Keep dust and cleaning splashes out of a robot's connection box, at the joint between its panel and the casting.

- Panel: flat steel, 6 mm thick, 284 × 166 mm with 8 mm corners.
- Screws: six M6, at (±131, ±73) and (0, ±73) mm from the panel's middle.
- Casting: a milled flat face round an opening of at most 240 × 124 mm, centred on the panel.
- Sockets, nuts and a circuit board on the panel's back pass through the opening.
- The panel comes off for service and goes back on.
- Traces of oil and grease are likely.
- 600 a year.

Both faces are flat and six screws press them together, so a thin flat seal is enough. I take 1 mm NBR sheet, which stands oil and grease, and cut it by laser. 600 pieces a year don't call for a mould.

The outline follows the panel, 284 × 166 mm with 8 mm corners, so that the edges line up. The window is 242 × 126 mm, 1 mm clear of the casting's opening on each side, so no rubber hangs into the way of the sockets.

That leaves a frame 21 mm wide at the sides and 20 mm above and below. The 6.6 mm screw holes lie near the middle of that width, with about 7 mm of rubber to either side, so the seal isn't broken at the screws.

CAD program (CadQuery, mm):

```python
"""Connector gasket."""

import math
import cadquery as cq


def polar(r, angle, about=(0, 0)):
    return (about[0] + r * math.cos(math.radians(angle)), about[1] + r * math.sin(math.radians(angle)))


def circle(r, count, first=0, about=(0, 0)):
    return [polar(r, first + 360 * k / count, about) for k in range(count)]


def corners(w, h, about=(0, 0)):
    return [(about[0] + i * w / 2, about[1] + j * h / 2) for i, j in ((1, 1), (-1, 1), (-1, -1), (1, -1))]


PANEL = (284, 166, 6)
PANEL_SCREWS = corners(262, 146) + circle(73, 2, 90)
GASKET = 1


def rounded(w, h, r, thickness):
    return cq.Workplane("XY").rect(w, h).extrude(thickness).edges("|Z").fillet(r)


holes = cq.Workplane("XY").pushPoints(PANEL_SCREWS).circle(6.6 / 2).extrude(GASKET)

result = (
    rounded(*PANEL[:2], 8, GASKET)
    .cut(holes)
    .cut(rounded(PANEL[0] - 42, PANEL[1] - 40, 4, GASKET))
)
```
